Please design the base of a small aircraft servo. It closes the case from below and holds the circuit board up against ribs in the case.

Heights are from the underside of the base, x lengthwise from its middle. The case above is 41 x 20 mm with 1 mm corners, and its rim is at 3.0. Inside the rim is a recess 0.7 high, set in 0.65 from the outside. Four 2 mm screws come up from below at x ±18.1, y ±7.6, with heads 3.5 across and 0.9 high, which must not stand out below.

The board is 17 wide and 1.0 thick, with its underside at 3.9. Allow 2.5 below it for its parts. Its edges are free for support at x 3 and 13.5. A flat lead leaves at the +x end through a soft sleeve 6.6 wide and 3.2 high, centred on the rim's height, and the sleeve should be pinched. Two soft pads on the sleeve, 3.2 high, stand on the base's floor under the board's +x end and press it up. Dry use, 50,000 a year.

A shallow tray does this, moulded in PA6-GF30 with a floor 1.1 mm thick, which leaves 2.8 mm under the board.

A lip 0.7 mm high and 0.55 mm thick enters the case's recess with 0.05 mm of play. It lines the parts up while the screws pull them together. Each corner has a notch 1.0 mm deep for a screw head, so the 0.9 mm heads end just inside the base.

Four small pillars, at x 3 and 13.5, stand to 3.94, which is 0.04 mm above the board's underside. Tightening the screws therefore nips a board of full thickness against the case's ribs. Boards vary by about 0.1 mm, so a thin one can lie 0.06 mm clear of the pillars; the sleeve's two pads, squeezed from 3.2 to about 2.9 mm, then keep it up against the ribs at x 13.5. Either way it needs no screws of its own.

The lead's window is 2.8 mm high, half of it in this part, and squeezes the 3.2 mm sleeve by 0.4 mm. The sides lean in 8° toward the base. The room, the pillars and the screw holes are drafted and come off one core.

CAD program (build123d, mm):

```python
"""Bottom cover."""

import math
from build123d import *

LENGTH = 41
WIDTH = 20
CORNER_R = 1.0
LOW_SEAM_Z = 3.0
DRAFT = 0.55
WALL = 1.1
STEP_INSET, STEP_H, STEP_PLAY = 0.65, 0.7, 0.05  # stepped joints between the case parts
LIP_T, ROOT_R = 0.55, 0.4
ROOM_INSET = STEP_INSET + STEP_PLAY + LIP_T
SCREW_X, SCREW_Y = 18.1, 7.6  # case screws
CLEAR_D = 2.2
CORNERS = [(i * SCREW_X, j * SCREW_Y) for i in (-1, 1) for j in (-1, 1)]
BEVEL, BASE_EDGE_R = 8, 0.3  # degrees that its sides lean in
NOTCH_R, NOTCH_H = 2.1, 1.0
CLAMP_XS, CLAMP_T, CLAMP_Y, BOARD_NIP = (3, 13.5), 0.9, 7.7, 0.04  # ribs and pillars that clamp the board
BOARD_Z = 3.9
BOOT_NECK_W = 6.6
BOOT_H = 3.2
BOOT_SQUEEZE = 0.4  # by the seam, and by the board on its two pads
SLOPE = math.tan(math.radians(DRAFT))


def slab(z, x0, x1, half, corner):
    """A level rounded rectangle, centred in y."""
    with BuildSketch(Plane.XY.offset(z)) as sketch:
        with Locations(((x0 + x1) / 2, 0)):
            RectangleRounded(x1 - x0, 2 * half, corner)
    return sketch.sketch


def plan(z, inset=0.0):
    """The case's outline, set in all round."""
    return slab(z, inset - LENGTH / 2, LENGTH / 2 - inset, WIDTH / 2 - inset, max(CORNER_R - inset, 0.4))


def corner_pads(z, radius):
    """Four pads, round about the case screws and open toward the corners."""
    with BuildSketch(Plane.XY.offset(z)) as sketch:
        for x, y in CORNERS:
            with Locations((x + math.copysign(5 - radius, x), y + math.copysign(5 - radius, y))):
                RectangleRounded(10, 10, radius)
    return sketch.sketch


def room_plan(z, inset, post_r):
    """The inside of the case between its corner posts."""
    with BuildSketch() as sketch:
        add(plan(0, inset))
        add(corner_pads(0, post_r), mode=Mode.SUBTRACT)
        fillet(sketch.vertices().filter_by(lambda v: abs(v.X) > LENGTH / 2 - inset - 0.01 or abs(v.Y) > WIDTH / 2 - inset - 0.01), ROOT_R + 0.2)
    return Pos(0, 0, z) * sketch.sketch


def room(mouth, floor, inset, post_r, floor_r=ROOT_R):
    """A drafted hollow of the case, rounded at its floor."""
    lean = SLOPE * abs(floor - mouth)
    with BuildPart() as hollow:
        loft([room_plan(mouth, inset, post_r), room_plan(floor, inset + lean, post_r + lean)], ruled=True)
        if floor_r:
            fillet(hollow.faces().sort_by(Axis.Z)[-1 if floor > mouth else 0].edges(), floor_r)
    return hollow.part


def peg(d, z0, z1):
    """A drafted pin, d across at z0 and narrowing toward z1."""
    return Solid.make_cone(d / 2, d / 2 - SLOPE * abs(z1 - z0), abs(z1 - z0), Plane((0, 0, z0), z_dir=(0, 0, z1 - z0)))


def fin(x, y, length, width, z0, z1):
    """A drafted rib, full size at z0 and narrowing toward z1."""
    faces = [Face.make_rect(length - less, width - less, Plane((x, y, z))) for z, less in ((z0, 0), (z1, 2 * SLOPE * abs(z1 - z0)))]
    return Solid.make_loft([face.outer_wire() for face in faces], ruled=True)


def lead_notch():
    """The window that the strain relief lies in, half in each case part."""
    height = BOOT_H - BOOT_SQUEEZE
    return Solid.make_box(3, BOOT_NECK_W, height, Plane((LENGTH / 2 - 2.5, -BOOT_NECK_W / 2, LOW_SEAM_Z - height / 2)))


def bottom_screw_core():
    return peg(CLEAR_D + 0.15, LOW_SEAM_Z + STEP_H, NOTCH_H)


with BuildPart() as cover:
    loft([plan(0, LOW_SEAM_Z * math.tan(math.radians(BEVEL))), plan(LOW_SEAM_Z)], ruled=True)
    fillet(cover.edges().group_by(Axis.Z)[0], BASE_EDGE_R)
    extrude(corner_pads(0, NOTCH_R), NOTCH_H, mode=Mode.SUBTRACT)
    # Lip, room, screw holes and the pillars under the board
    extrude(plan(LOW_SEAM_Z, STEP_INSET + STEP_PLAY), STEP_H)
    add(room(LOW_SEAM_Z + STEP_H, WALL, ROOM_INSET, NOTCH_R + 0.9), mode=Mode.SUBTRACT)
    add(lead_notch(), mode=Mode.SUBTRACT)
    with Locations(*CORNERS):
        add(bottom_screw_core(), mode=Mode.SUBTRACT)
    for x in CLAMP_XS:
        for side in (-1, 1):
            add(fin(x, side * (CLAMP_Y + 0.55), CLAMP_T, 1.15, WALL, BOARD_Z + BOARD_NIP))

result = cover.part
```
